Please design the plate that carries the steel column of a service robot's upper body. Positions in mm from the column's axis, x to the left, y to the back.

From below it rests on four hexagonal pillars, 17 mm across flats, with M8 threads at (±102, ±102). On top stands the column's foot, 130 mm square with corners of 12 mm radius and 6 thick, held by M8 bolts at (±50, ±50). Two small modules hang underneath on M4 screws, put in from below, at (±112, ±36). Two cable bundles, each up to 18 mm thick, rise at (±30, 88) and must not chafe.

Somebody leaning on a corner of the loaded tray puts 93 N m fore and aft and 44 N m sideways on the column's foot. That makes up to 336 N at a pillar. The push, the tray's load and the upper body's weight, some 420 N together, add 105 N to each.

The skirt narrows here and leaves a 170 mm radius. Mass counts, as two people lift the robot. Dry, indoors; 100 a year.

The moment has to travel from the foot's corners to the pillars, and that span decides the thickness. From the foot's rounded corner to a pillar's edge is about 49 mm. There 336 + 105 = 441 N makes 21.6 N m; spread over some 100 mm of 3 mm plate, that is about 144 MPa. 5052-H32 aluminium yields near 190 MPa, so 3 mm is enough and the plate weighs under 0.7 kg.

The outline is a plain disc of 162 mm radius. The pillar holes lie 144 mm out, which leaves 13 mm of metal beyond them, and the skirt still clears the edge by 8 mm.

Everything is flat, so one laser cut makes all but the clinch nuts' holes. Eight 9 mm holes take the pillar screws and foot bolts. Four drilled 5.4 mm holes take M4 clinch nuts for the modules, whose screws then need no hand above the plate. Two 28 mm holes hold rubber grommets with a 22 mm bore.

The model, in CadQuery:

```python
"""Top deck."""

import cadquery as cq

SIDES = (1, -1)
CORNERS = [(1, 1), (-1, 1), (-1, -1), (1, -1)]
CLEAR = {3: 3.4, 4: 4.5, 5: 5.5, 6: 6.6, 8: 9}  # clearance holes
FOOT_HOLES = 100
PILLAR_AT = 102
DECK_T = 3
TOP_R = 162
PILLARS = [(sx * PILLAR_AT, sy * PILLAR_AT) for sx, sy in CORNERS]
GROMMET_HOLE = 28
TOP_WAYS = [(s * 30, 88) for s in SIDES]
MODULE = (60, 40, 20)
UNIT_EAR = 12


def grid(size, centre=(0, 0)):
    return [(centre[0] + sx * size[0] / 2, centre[1] + sy * size[1] / 2) for sx, sy in CORNERS]


VOICE_PLACE, RADIO_PLACE = ((s * 112, 0) for s in SIDES)  # under the deck
FOOT_SCREWS = grid((FOOT_HOLES, FOOT_HOLES))
CLINCH_HOLE = 5.4


def ear_holes(place, size):
    return [(place[0], place[1] + s * (size[0] + UNIT_EAR) / 2) for s in SIDES]


TOP_UNIT_SCREWS = [*ear_holes(RADIO_PLACE, MODULE), *ear_holes(VOICE_PLACE, MODULE)]
thickness = DECK_T
holes = [(CLEAR[8], PILLARS + FOOT_SCREWS), (CLINCH_HOLE, TOP_UNIT_SCREWS), (GROMMET_HOLE, TOP_WAYS)]

plate = cq.Workplane("XY").circle(TOP_R).extrude(thickness)
for d, places in holes:
    plate = plate.faces(">Z").workplane(origin=(0, 0, 0)).pushPoints(places).hole(d)

result = plate
```
